This is the moving part of an oil tank's drain valve, 500 a year. Heights are in mm from the seat in its steel body.

- Port: 20 diameter. Chamber: 32.
- Thread M30 x 2 from 19 to 30, then a smooth 32 bore to 48 for an O-ring, 28 x 2.5.
- The body ends at 62, where it is 44 outside. Its mouth is 33.5 from 50 up.
- An M6 stop screw at 56 reaches to 13.5 from the axis.
- A cap closes over everything at 92, with a 46 bore.

A flat rubber seal, 2.5 thick, 10 bore and 25 outside, goes on the plug and must be squeezed to 2, no more. Shut, it holds 0.45 bar. Opened by three turns, it must pass oil to a hose with an M24 x 2 nut, with no leak round the plug, and must not come out. Tightening torque is 30 N m. Outdoors, in mineral oil.

Oil has to go through the plug, because the O-ring shuts the way round it. A 12 bore runs down from the hose thread and meets a 9 mm cross hole in a 20 neck, just behind the disc that carries the seal. A 10 mm pilot centres the seal.

A 36 hexagon sits 60 above the disc's face. It lands on the body's end when the seal is 2 thick, so the wrench can't crush the rubber. The land for the O-ring is 31.9 in the 32 bore, and ends in a shoulder 6 below the stop screw: three turns at pitch 2. Above it a 26 waist passes the screw's tip with 0.5 to spare.

At 30 N m the thread pulls about 30 / (0.2 x 0.03) = 5 kN. The waist has 418 mm², so it bears 12 MPa. Free-cutting brass turns quickly from hexagon bar and won't seize in the steel body; tin protects it outdoors. The top ends at 88, 4 short of the cap.

The model, in OpenSCAD:

```openscad
// Drain plug. Its disc, at z = 0, shuts the port, and its hexagon lands on the boss once the seal is squeezed by a fifth.
//
// Backed off until its shoulder meets the stop screw, it passes oil through its bore to the hose thread
//
// Shut, z = 0 lies 2 above the seat. DRAIN_SEAT_Z, DRAIN_BOSS_H and STOP_SCREW_Z count from the foot of the boss, the steel body, 12 below the seat.

$fn = 96;
eps = 0.01;

SEAL_GAP = 2;
DRAIN_M = 30;
DRAIN_LIFT = 6;
DRAIN_BOSS_D = 56;
DRAIN_BOSS_H = 74;
DRAIN_SEAT_Z = 12;
DRAIN_BORE = 32;
STOP_SCREW_M = 6;
STOP_SCREW_Z = 68;
DRAIN_O_RING = [28, 2.5];
DRAIN_GROOVE_Z = 37;
DRAIN_GROOVE_W = 3.15;
PILOT_D = 10;
PILOT_L = 4;
PLUG_DISC_D = 25;
PLUG_DISC_T = 3;
PLUG_NECK_D = 20;
PLUG_THREAD_ZS = [14, 33];
PLUG_HEX_H = 10;
PLUG_FLATS = 36;
PLUG_BORE = 12;
PLUG_PORT = 9;
PLUG_PLAY = 0.1;
PLUG_WAIST_D = 26;
PLUG_Z = DRAIN_SEAT_Z + SEAL_GAP;
PLUG_HEX_Z = DRAIN_BOSS_H - PLUG_Z;
PLUG_SHOULDER_Z = STOP_SCREW_Z - STOP_SCREW_M / 2 - DRAIN_LIFT - PLUG_Z;
OUTLET_M = 24;
OUTLET_L = 16;
OUTLET_Z = PLUG_HEX_Z + PLUG_HEX_H;
PLUG_PORT_Z = (PLUG_DISC_T + PLUG_THREAD_ZS[0]) / 2;
PLUG_TOP = OUTLET_Z + OUTLET_L;
PLUG_BORE_Z = PLUG_PORT_Z - PLUG_PORT / 3;
PITCH = [[6, 1], [8, 1.25], [10, 1.5], [12, 1.75], [16, 2], [24, 2], [27, 1], [30, 2], [42, 3], [48, 2]];  // fine from M24 up

// A solid of revolution about z through [radius, z] points.
module turned(points) {
    rotate_extrude() polygon(points);
}

// The room of a blind hole that rises from z = 0 and ends in the drill's point.
module drilling(diameter, depth) {
    r = diameter / 2;
    turned([[0, -eps], [r, -eps], [r, depth], [0, depth + r * tan(31)]]);
}

// Diameter and width of the groove that a male thread runs out into.
function relief(size) = [size - 1.5 * lookup(size, PITCH), lookup(size, PITCH) + 1];

// The outline of a male thread, from the relief at its shoulder to the chamfer at its tip.
function threaded_end(size, shoulder, tip) =
    let (neck = relief(size)[0], width = relief(size)[1], r = size / 2, way = sign(tip - shoulder))
    [
        [neck / 2, shoulder],
        [neck / 2, shoulder + way * width],
        [r, shoulder + way * width],
        [r, tip - way * (r - neck / 2)],
        [neck / 2, tip]
    ];

function reversed(points) = [for (i = [len(points) - 1 : -1 : 0]) points[i]];

// A flat ring about its middle plane. Here it cuts the O-ring's groove.
module flat_seal(bore, outside, thickness) {
    difference() {
        cylinder(d = outside, h = thickness, center = true);
        cylinder(d = bore, h = thickness + 2 * eps, center = true);
    }
}

// A hexagon on z = 0 with its corners chamfered.
module hexagon(flats, height) {
    corner = 0.6 * flats;
    land = 0.49 * flats;
    lead = min(0.06 * flats, height / 4);
    intersection() {
        cylinder(r = flats / 2 / cos(30), h = height, $fn = 6);
        turned([[0, 0], [land, 0], [corner, lead], [corner, height - lead], [land, height], [0, height]]);
    }
}

low = PLUG_THREAD_ZS[0];
high = PLUG_THREAD_ZS[1];
land = (DRAIN_BORE - PLUG_PLAY) / 2;
pilot = [[0, -PILOT_L], [PILOT_D / 2 - 1, -PILOT_L], [PILOT_D / 2, 1 - PILOT_L], [PILOT_D / 2, 0]];
disc = [[PLUG_DISC_D / 2, 0], [PLUG_DISC_D / 2, PLUG_DISC_T], [PLUG_NECK_D / 2, PLUG_DISC_T], [PLUG_NECK_D / 2, low]];
waist = [[land, high], [land, PLUG_SHOULDER_Z], [PLUG_WAIST_D / 2, PLUG_SHOULDER_Z], [PLUG_WAIST_D / 2, OUTLET_Z]];
outlet = concat(threaded_end(OUTLET_M, OUTLET_Z, PLUG_TOP), [[0, PLUG_TOP]]);

difference() {
    union() {
        turned(concat(pilot, disc, reversed(threaded_end(DRAIN_M, high, low)), waist, outlet));
        translate([0, 0, PLUG_HEX_Z]) hexagon(PLUG_FLATS, PLUG_HEX_H);
    }
    translate([0, 0, DRAIN_GROOVE_Z]) flat_seal(DRAIN_O_RING[0], DRAIN_BOSS_D, DRAIN_GROOVE_W);
    translate([0, 0, PLUG_TOP]) rotate([180, 0, 0]) drilling(PLUG_BORE, PLUG_TOP - PLUG_BORE_Z);
    translate([0, 0, PLUG_PORT_Z]) rotate([90, 0, 0]) cylinder(d = PLUG_PORT, h = PLUG_DISC_D, center = true);
}
```
